This is the frame of a ball screw slide; everything else mounts on it. Datum: motor-end face x = 0, centreline y = 0, machine bed z = 0. Sizes in mm.

- Two rails, 20 wide and 580 long, at y = ±41.5, undersides at z = 21; ten M5 screws each, from x = 138 every 60. They must lie straight and parallel.
- Screw supports at z = 21: M6 at y = ±41, x = 71, 85 and 717; 6 mm dowels at x = 78, y = ±34.5. Thrust 2,400 N at z = 50.
- End plates at x = 0 and 725: M5 at (y ±49.5, z 74), M4 at (±35, 6.5), 4 mm dowels at (±62, 18).
- Bed: M6 screws at y = ±56, anywhere along; 6 mm dowels at x = 182.5 and 542.5, y = 34.
- M5 sensor brackets anywhere along the sides.
- A PVC strip glued flush into each side: 724 long, 15 high, 1.5 thick, its middle at z = 35.75.
- Carriage inside: 133 wide up to z = 55.5, 89 wide above. Its table leaves y = 45 to 56.5 free up to z = 82, and everything below z = 63. Its outer guide block screws, at y = ±57.5 with 3 mm sockets facing up, must be within a key's reach from above with the carriage inside and the table off.
- 1,000 a year.

The section is constant for 725 mm and needs undercut slots, so I extrude it in 6063-T6; 1,000 a year pays for the die. Extrusion alone won't hold two rails parallel. The die leaves stock on foot, seats and kerbs. The foot is milled first, then the seats, 3.5 mm kerbs and support dowel holes in one clamping.

The walls stand 138 mm apart inside, which clears the carriage by 2.5 mm a side. Shoulders at z = 60 and lips up to z = 79 close the channel to a 93 mm mouth, inside the room that the table leaves.

Slots in the foot take M6 T-slot nuts at any spacing; smaller ones in the sides take M5 square nuts. The upper end threads are cut 23 mm deep in slit ports in the lips, with 3 mm of metal behind them. Under each support dowel a 4.2 mm hole lets a punch drive it out from below. Anodising follows machining.

CAD program (build123d, mm):

```python
"""Base. The solid starts at x = 0, but RAIL_X, FIXED_X, FLOAT_X, TABLE_X and SADDLE_X count from the motor end plate's outer face, PLATE_T before it."""

from build123d import *

EDGE = 0.7  # chamfer along the foot's outer edges
PITCH = {3: 0.5, 4: 0.7, 5: 0.8, 6: 1, 8: 1.25}  # ISO metric coarse
DOWEL_D = 4
DOWEL_HOLE = 8.5
TIGHT, SLIP, REAM_STOCK = -0.02, 0.03, 0.2  # a dowel is pressed into one piece and slips into the other
BASE_L, BASE_W = 725, 148
SHOULDER_Z, SHOULDER_T = 60, 3.5
LIP_Z, LIP_IN, LIP_OUT, LIP_UNDER = 79, 46.5, 55, 65
WALL_IN, NECK_T = 69, 4.5
FLOOR_Z, FLOOR_HALF, RELIEF_Z, RELIEF_HALF = 10, 21, 2, 25
SEAT_Z, SEAT_IN, KERB_H = 21, 29.5, 3.5  # rail seats, and the kerbs that the rails bear against
PORT_Y, PORT_Z, PORT_SLIT, PORT_TAP = 49.5, 74, 2, 23  # M5 screw ports in the lips, for 5 N m: 3 of wall behind the thread, their depth
FOOT_SCREW_Y, FOOT_SCREW_Z, FOOT_SCREW_TAP = 35, 6.5, 16  # M4, their depth
END_DOWEL_Y = 62
END_DOWEL_Z = 18
SIDE_SLOT_Z, SIDE_SLOT = 12.5, (5.3, 2, 8.5, 3.2)  # mouth, lip, width, depth: for DIN 562 M5 nuts, its hollow
TIP_ROOM = 1.5  # behind these nuts, for the tips of their screws
FOOT_SLOT_Y, FOOT_SLOT = 56, (8.2, 4.5, 16.5, 7.7)  # profile slot 8, for drop-in T-slot nuts M6 at 9 N m
FOOT_PIN_D, FOOT_PIN_DEPTH, FOOT_PIN_Y, FOOT_PIN_PITCH = 6, 9, 34, 360  # for two ISO 2338 dowels of the machine's bed, which take the thrust
KEY_HOLE = 4.5  # in each shoulder, for the key of the outer block screws
STRIP_Z = 28
STRIP_H = 15.5
STRIP_T = 1.5
PLATE_T = 15
RAIL_Y = 41.5
RAIL_X = 423
RAIL_W = 20
RAIL_PITCH = 60
RAIL_SCREWS = 10
BLOCK_HOLES = (32, 32)
KERB_Y = RAIL_Y + RAIL_W / 2
RAIL_HOLE_XS = [RAIL_X + (k - (RAIL_SCREWS - 1) / 2) * RAIL_PITCH for k in range(RAIL_SCREWS)]
FIXED_X, FIXED_L, FLOAT_L = 79, 28, 16
FLOAT_X = PLATE_T + BASE_L - FLOAT_L
EAR_SCREW_Y, FIXED_SCREW_XS, FLOAT_SCREW_XS = 41, (7, FIXED_L - 7), (FLOAT_L / 2,)  # M6
THRUST_DOWEL_D = 6
THRUST_DOWEL_Y = 34.5
THRUST_HOLE = 10
PUNCH_HOLE = 4.2  # under each, to drive it out from below
TABLE_X = 345.5
SADDLE_SET = 15.5
SADDLE_X = TABLE_X + SADDLE_SET
BLOCK_XS = (52.5, 122)
SIDES = (-1, 1)
DOWN = (Align.CENTER, Align.CENTER, Align.MAX)


def pair(y, z):
    return [(side * y, z) for side in SIDES]


PORTS, FOOT_SCREWS, END_DOWELS = pair(PORT_Y, PORT_Z), pair(FOOT_SCREW_Y, FOOT_SCREW_Z), pair(END_DOWEL_Y, END_DOWEL_Z)
BASE_RAIL_HOLES = [(x - PLATE_T, side * RAIL_Y) for side in SIDES for x in RAIL_HOLE_XS]
SUPPORT_SCREW_XS = [*(FIXED_X + x for x in FIXED_SCREW_XS), *(FLOAT_X + x for x in FLOAT_SCREW_XS)]
BASE_SUPPORT_HOLES = [(x - PLATE_T, side * EAR_SCREW_Y) for side in SIDES for x in SUPPORT_SCREW_XS]
THRUST_DOWELS = [(FIXED_L / 2, side * THRUST_DOWEL_Y) for side in SIDES]
BASE_THRUST_DOWELS = [(FIXED_X - PLATE_T + x, y) for x, y in THRUST_DOWELS]
FOOT_PINS = [((BASE_L + end * FOOT_PIN_PITCH) / 2, FOOT_PIN_Y) for end in SIDES]
BLOCK_HOLE_XS = [x + end * BLOCK_HOLES[0] / 2 for x in BLOCK_XS for end in SIDES]
OUTER_BLOCK_HOLES = [(x, side * (RAIL_Y + BLOCK_HOLES[1] / 2)) for side in SIDES for x in BLOCK_HOLE_XS]
KEY_HOLES = [(SADDLE_X - PLATE_T + x, y) for x, y in OUTER_BLOCK_HOLES[1::4]]  # the carriage brings each outer screw under one in turn


def facing(point, way):
    """The place at a point whose z axis points the given way."""
    return Location(Plane(origin=point, z_dir=way))


def end_face(x, way, spots):
    return Locations(*[facing((x, y, z), (way, 0, 0)) for y, z in spots])


def level_face(z, way, spots):
    return Locations(*[facing((x, y, z), (0, 0, way)) for x, y in spots])


def drilled(d, depth):
    Cylinder(d / 2, depth, align=DOWN, mode=Mode.SUBTRACT)


def tapped(d, depth):
    """A blind thread, drilled three pitches deeper."""
    drilled(d, depth)
    drilled(d - PITCH[d], depth + 3 * PITCH[d])


def mirrored(half):
    return [*half, *((-y, *rest) for y, *rest in reversed(half))]


def symmetric(half):
    """A section from its right half, listed from the bottom up; a third number rounds that corner."""
    corners = mirrored(half)
    with BuildSketch() as section:
        Polygon(*[(y, z) for y, z, *_ in corners], align=None)
        for y, z, *radius in corners:
            if radius:
                fillet(section.vertices().sort_by_distance((y, z, 0))[0], radius[0])
    return section.sketch


def t_slot(mouth, lip, width, depth, tip_room=0):
    """Corners of a T-slot: across it, and into the metal."""
    flank = [(mouth / 2, 0, 0.4), (mouth / 2, lip, 0.4), (width / 2, lip, 0.2), (width / 2, lip + depth, 0.2 if tip_room else 2)]
    if tip_room:
        flank += [(mouth / 2, lip + depth, 0.4), (mouth / 2, lip + depth + tip_room, 0.4)]
    return [(-across, into, r) for across, into, r in flank] + flank[::-1]


def base_section(stock=0):
    """The extruded channel; stock is left on the foot, the rail seats and the kerbs."""
    half, under, neck = BASE_W / 2, SHOULDER_Z - SHOULDER_T, LIP_OUT - NECK_T
    with BuildSketch() as section:
        add(symmetric([
            (RELIEF_HALF, RELIEF_Z, 1), (RELIEF_HALF + RELIEF_Z + stock, -stock),
            *[(FOOT_SLOT_Y + across, into, r) if into else (FOOT_SLOT_Y + across, -stock) for across, into, r in t_slot(*FOOT_SLOT)],
            (half - EDGE - stock, -stock), (half, EDGE),
            *[(half - into, SIDE_SLOT_Z + across, r) for across, into, r in t_slot(*SIDE_SLOT, TIP_ROOM)],
            (half, STRIP_Z), (half - STRIP_T, STRIP_Z), (half - STRIP_T, STRIP_Z + STRIP_H), (half, STRIP_Z + STRIP_H),
            (half, SHOULDER_Z, 3.5), (LIP_OUT, SHOULDER_Z, 0.5), (LIP_OUT, LIP_Z, 0.7), (LIP_IN, LIP_Z, 0.7),
            (LIP_IN, LIP_UNDER, 1.5), (neck, SHOULDER_Z, 1.5), (neck, under, 1.5), (WALL_IN, under, 1), (WALL_IN, SEAT_Z + KERB_H, 1.5),
            (KERB_Y - stock, SEAT_Z + KERB_H), (KERB_Y - stock, SEAT_Z + stock), *([(SEAT_IN, SEAT_Z + stock)] if stock else []), (SEAT_IN, SEAT_Z), (FLOOR_HALF, FLOOR_Z, 4)]))
        with Locations(*PORTS):
            Circle((5 - PITCH[5]) / 2, mode=Mode.SUBTRACT)
        with Locations(*pair(LIP_IN, PORT_Z)):
            Rectangle(2 * (PORT_Y - LIP_IN), PORT_SLIT, mode=Mode.SUBTRACT)
    return section.sketch


with BuildPart() as base:
    extrude(Plane.YZ * base_section(), amount=BASE_L, dir=(1, 0, 0))
    with level_face(SEAT_Z, 1, BASE_RAIL_HOLES):
        drilled(5, SEAT_Z)
    with level_face(SEAT_Z, 1, BASE_SUPPORT_HOLES):
        drilled(6, SEAT_Z)
    with level_face(SEAT_Z, 1, BASE_THRUST_DOWELS):
        drilled(THRUST_DOWEL_D + SLIP, THRUST_HOLE)
        drilled(THRUST_DOWEL_D - REAM_STOCK, THRUST_HOLE + 1)
        drilled(PUNCH_HOLE, SEAT_Z)
    with level_face(0, -1, FOOT_PINS):
        drilled(FOOT_PIN_D + SLIP, FOOT_PIN_DEPTH)
        drilled(FOOT_PIN_D - REAM_STOCK, FOOT_PIN_DEPTH + 1)
    with level_face(LIP_Z, 1, KEY_HOLES):
        drilled(KEY_HOLE, LIP_Z - SHOULDER_Z + SHOULDER_T)
    for x, way in ((0, -1), (BASE_L, 1)):
        with end_face(x, way, PORTS):
            drilled(5, PORT_TAP)
        with end_face(x, way, FOOT_SCREWS):
            tapped(4, FOOT_SCREW_TAP)
        with end_face(x, way, END_DOWELS):
            drilled(DOWEL_D + TIGHT, DOWEL_HOLE)

result = base.part
```
